- Middle digit ring of a three-digit pipette counter, showing 0 to 9.
- Datum: mid-height of its digits, on the ring axis, z up. The window is on the −y side. Seen from above, the ring turns anticlockwise as the reading rises.
- It turns on a fixed tube of glass-filled nylon (PA6-GF30), 9.7 mm across here and narrowing upward by 0.55° a side.
- The rings are stacked 6 mm apart. The next ring's top face, on which this one rests, is at z −3.75.
- Two nylon pinions, 8 teeth, module 0.7, 20°, turn on an axle 9.8 mm from the ring axis, on the +x side.
- The upper pinion drives this ring by 36° at a time. All its teeth are present from z 1.4 to 3.35.
- The lower one must get a quarter turn per turn of this ring and be locked otherwise. All its teeth span z −4.6 to −2.65; every other tooth continues to z −1.45.
- Frame walls leave 8.1 mm of radius.
- Hand torque only; 100,000 a year.

Receiving a carry, showing a digit and passing a carry on are stacked in one acetal moulding. Acetal runs well against the nylon pinions. The tube's glass fibre would wear it at speed, but hardly does so in slow turns by hand under little load.

The drum is 15.4 mm across and 2.6 mm high, which gives each digit 4.8 mm of circumference. Ten small ticks mark the digit positions. They take only the top 0.3 mm of the drum, because full-height ticks would run through the middle of every digit. Ticks alone would give no reading, so digits 1.6 mm wide and 3 mm high are laser-marked at the drum's mid-height, 0.2 mm below the ticks: 0 at −y, the rest rising clockwise seen from above. The acetal is a black laser-markable grade, on which they come out light. The digits lie on their sides, tops pointing clockwise, so that the counter reads upward. The units ring is above this one and the hundreds ring below, so upright digits would show 120 as 021 from the top down.

Above it are twenty teeth, 0.95 mm high. Two teeth make 36°, one digit.

Below it a 14.8 mm disc lies against the pinion's long teeth and locks it. The disc has one gap, where two carry teeth reach 2.25 mm down into the zone with all eight pinion teeth. Two of eight teeth are the quarter turn asked for.

A hub continues to z −3.75 and rests on the next ring, so the stack sets its own pitch. The bore follows the tube's taper with 0.125 mm a side.

The part in build123d (millimetres):

```python
"""Tens ring."""

from math import acos, cos, pi, radians, sin, tan
from build123d import *

DRAFT = 0.55
PLAY = 0.25
UNITS_Z, RING_PITCH, DIGITS, DRUM_R, DRUM_H = 51.6, 6, 10, 7.7, 2.6
MODULE = 0.7
RING_TEETH = 20
BACKLASH = 0.11
LOCK_R = 7.4
GEAR_H = 0.95
TICK_H = 0.3
BASE = 27
BASE_T = 3
TUBE_D = 10
TUBE_TOP = 53.2
RINGS = BASE + BASE_T
ROOT_R = MODULE * (RING_TEETH / 2 - 1.25)
BAND = RING_PITCH - DRUM_H
ON_BASE = (Align.CENTER, Align.CENTER, Align.MIN)


def lean(height):
    """What a drafted wall moves over this height."""
    return height * tan(radians(DRAFT))


def level(z):
    return Plane.XY.offset(z)


def profile(*points, plane=Plane.XZ):
    """A closed outline; on XZ, the half section of a round piece."""
    return plane * Face(Wire.make_polygon(points))


def tube_r(z):
    """The radius of the frame's tube, on which the rings turn."""
    return TUBE_D / 2 - lean(z - RINGS)


def tooth(count, tip):
    """One involute tooth of 20 degrees, pointing along x."""
    pitch = MODULE * count / 2
    base, root = pitch * cos(radians(20)), pitch - 1.4 * MODULE

    def flank(r, side):
        roll = acos(min(base / r, 1))
        half = (pi * MODULE / 2 - BACKLASH) / (2 * pitch) + tan(radians(20)) - radians(20) - tan(roll) + roll
        return r * cos(half), side * r * sin(half)

    with BuildSketch() as sketch:
        with BuildLine():
            for side in (1, -1):
                ThreePointArc(*(flank(r, side) for r in (base, (base + tip) / 2, tip)))
            Polyline(flank(base, 1), flank(root, 1), flank(root, -1), flank(base, -1))
            ThreePointArc(flank(tip, 1), (tip, 0), flank(tip, -1))
        make_face()
    return sketch.sketch.face()


z = UNITS_Z - RING_PITCH
low = -DRUM_H / 2
high = DRUM_H / 2
driven = True
carries = True
end_play = 0

step, top = 360 / RING_TEETH, DRUM_H / 2
with BuildPart() as ring:
    revolve(profile((0, low), (DRUM_R, low), (DRUM_R - lean(high - low), high), (0, high)), Axis.Z)
    with BuildSketch(level(high - TICK_H)):  # a tick above each digit; the digits are laser-marked at mid-height
        with PolarLocations(DRUM_R, DIGITS, start_angle=270):
            Circle(0.25)
    extrude(amount=TICK_H, mode=Mode.SUBTRACT)
    if driven:
        with BuildSketch(level(top)):
            Circle(ROOT_R)
            with PolarLocations(0, RING_TEETH, start_angle=step / 2):
                add(tooth(RING_TEETH, LOCK_R))
        extrude(amount=GEAR_H)
    if carries:
        with BuildSketch(level(-top)):
            Circle(LOCK_R)
            Polygon((0, 0), *((10, 10 * tan(radians(k * step))) for k in (0.5, 1.5)), align=None, mode=Mode.SUBTRACT)
        extrude(amount=-GEAR_H)
        with BuildSketch(level(-top)):
            with PolarLocations(0, 2, start_angle=step / 2, angular_range=2 * step):
                add(tooth(RING_TEETH, LOCK_R))
        extrude(amount=GEAR_H - BAND + 0.2)
        with Locations((0, 0, GEAR_H - BAND - top + end_play)):
            Cylinder(ROOT_R, BAND - GEAR_H - end_play, align=ON_BASE)
    bore = [(tube_r(z + h) + PLAY / 2, h) for h in (-12, TUBE_TOP - z)]
    revolve(profile((0, bore[0][1]), *bore, (0, bore[1][1])), Axis.Z, mode=Mode.SUBTRACT)

result = ring.part
```
